Each wheel axle of a sewer crawler needs a spur gear that passes the drive along the hull to its neighbour.

- **Axle:** ground seat of 15.01 mm, 10 mm long between a shim and a shoulder. A round-ended 5 × 5 × 10 key stands up to 9.5 mm from the axis.
- **Mating gear:** 35 teeth, module 1.5, 20 degrees, 8 mm wide, in line with the middle of your seat. Its axis is 52.5 mm away and it must turn at the same speed. Its teeth are thinned by 0.12 mm.
- **Room:** the chamber's wall is 29 mm from the axis.
- **Load:** 10 N·m steady and 16 N·m peak, both ways, at 40 rpm.

It runs greased in dry gas. We need 600 a year.

Equal speed at 52.5 mm centres fixes 35 teeth of module 1.5. The tips are then 55.5 mm across, which clears the chamber by 1.25 mm.

At peak the teeth carry 16 / 0.02625 = 610 N. Over the mate's 8 mm that bends them at about 610 / (8 × 1.5 × 0.37) ≈ 140 MPa. The load reverses and the flanks must last, so I take 16MnCr5, hobbed and case-hardened, with the bore ground afterwards.

The gear fills the 10 mm seat, 1 mm more than the mate on each side, so small axial errors don't narrow the contact. The keyway is broached to 9.8 mm, 0.3 above the key. Only 5 mm of the key is straight, and it presses the keyway at about 175 MPa at peak; the light press fit helps. Six 6.5 mm holes save some 16 g and leave a rim of over 4 mm under the teeth.

The model, in build123d:

```python
"""Axle gear."""

from functools import cache
from math import acos, cos, pi, radians, sin, tan
from build123d import *

LEAD_IN = 0.5
KEY_W = 5
KEY_ROOF = 9.8
MODULE = 1.5
GEAR_TEETH = 35
BACKLASH = 0.12
GEAR_HOLE = 6.5
GEAR_HOLES_PCD = 33.5
AXLE_D = 15
GEAR_W = 10
DOWN = (0, 0, -1)


def section(*corners):
    """Half section of a turned piece from (diameter, z) corners; a third number chamfers that corner."""
    spots, points = [Vector(c[0] / 2, c[1]) for c in corners], []
    for k, corner in enumerate(corners):
        beside = (spots[k - 1], spots[(k + 1) % len(spots)])
        points += [spots[k] + (p - spots[k]).normalized() * corner[2] for p in beside] if len(corner) > 2 else [spots[k]]
    with BuildSketch(Plane.XZ) as sketch:
        Polygon(*points, align=None)
    return sketch.sketch


def block(xs, ys, zs, mode=Mode.ADD):
    """A box between two values on each axis."""
    with Locations((sum(xs) / 2, sum(ys) / 2, sum(zs) / 2)):
        Box(abs(xs[1] - xs[0]), abs(ys[1] - ys[0]), abs(zs[1] - zs[0]), mode=mode)


def both(width):
    return -width / 2, width / 2


def circle_of(pcd, count, start=0):
    return [(pcd / 2 * cos(a), pcd / 2 * sin(a)) for a in (radians(start + 360 * k / count) for k in range(count))]


def sink(points, out, *corners):
    """Holes of one section, in a face that looks towards out."""
    with BuildPart() as tool:
        revolve(section((0, 0), *corners), Axis.Z)
    with Locations(*[Plane(p, z_dir=out) for p in points]):
        add(tool.part, mode=Mode.SUBTRACT)


def drilled(points, out, d, depth):
    sink(points, out, (d, 0), (d, -depth), (0, -depth))


def half_tooth(module, teeth, backlash, r):
    """Half the angle that an involute tooth fills at radius r, for a pressure angle of 20 degrees."""
    pitch_r = module * teeth / 2
    lean = acos(min(pitch_r * cos(radians(20)) / r, 1))
    return (pi * module / 2 - backlash) / (2 * pitch_r) + tan(radians(20)) - radians(20) - tan(lean) + lean


def gear_outline(module, teeth, backlash):
    """A spur gear with a tooth on +x."""
    pitch_r = module * teeth / 2
    tip, root = pitch_r + module, pitch_r - 1.25 * module
    foot = max(pitch_r * cos(radians(20)), root + 0.4 * module)
    flank = [(r, half_tooth(module, teeth, backlash, r)) for r in (foot, (foot + tip) / 2, tip)]
    heel = (root, flank[0][1] + 0.2 * module / root)
    with BuildSketch() as sketch:
        with BuildLine():
            for k in range(teeth):
                def at(r, angle):
                    return r * cos(2 * pi * k / teeth + angle), r * sin(2 * pi * k / teeth + angle)
                for s in (-1, 1):
                    Line(at(heel[0], s * heel[1]), at(foot, s * flank[0][1]))
                    ThreePointArc(*[at(r, s * angle) for r, angle in flank])
                ThreePointArc(at(tip, -flank[2][1]), at(tip, 0), at(tip, flank[2][1]))
                Line(at(*heel), at(root, 2 * pi / teeth - heel[1]))
        make_face()
    return sketch.sketch


def hub_bore(z0, z1):
    """A 15 mm bore with its lead-ins and its keyway on +x."""
    mouth = AXLE_D + 2 * LEAD_IN
    revolve(section((0, z0), (mouth, z0), (AXLE_D, z0 + LEAD_IN), (AXLE_D, z1 - LEAD_IN), (mouth, z1), (0, z1)), Axis.Z, mode=Mode.SUBTRACT)
    block((0, KEY_ROOF), both(KEY_W), (z0, z1), Mode.SUBTRACT)  # corner radii of 0.25 left off


@cache
def make_axle_gear():
    with BuildPart() as gear:
        extrude(gear_outline(MODULE, GEAR_TEETH, BACKLASH), GEAR_W)
        hub_bore(0, GEAR_W)
        drilled([(x, y, 0) for x, y in circle_of(GEAR_HOLES_PCD, 6, 30)], DOWN, GEAR_HOLE, GEAR_W)
    return gear.part


result = make_axle_gear()
```
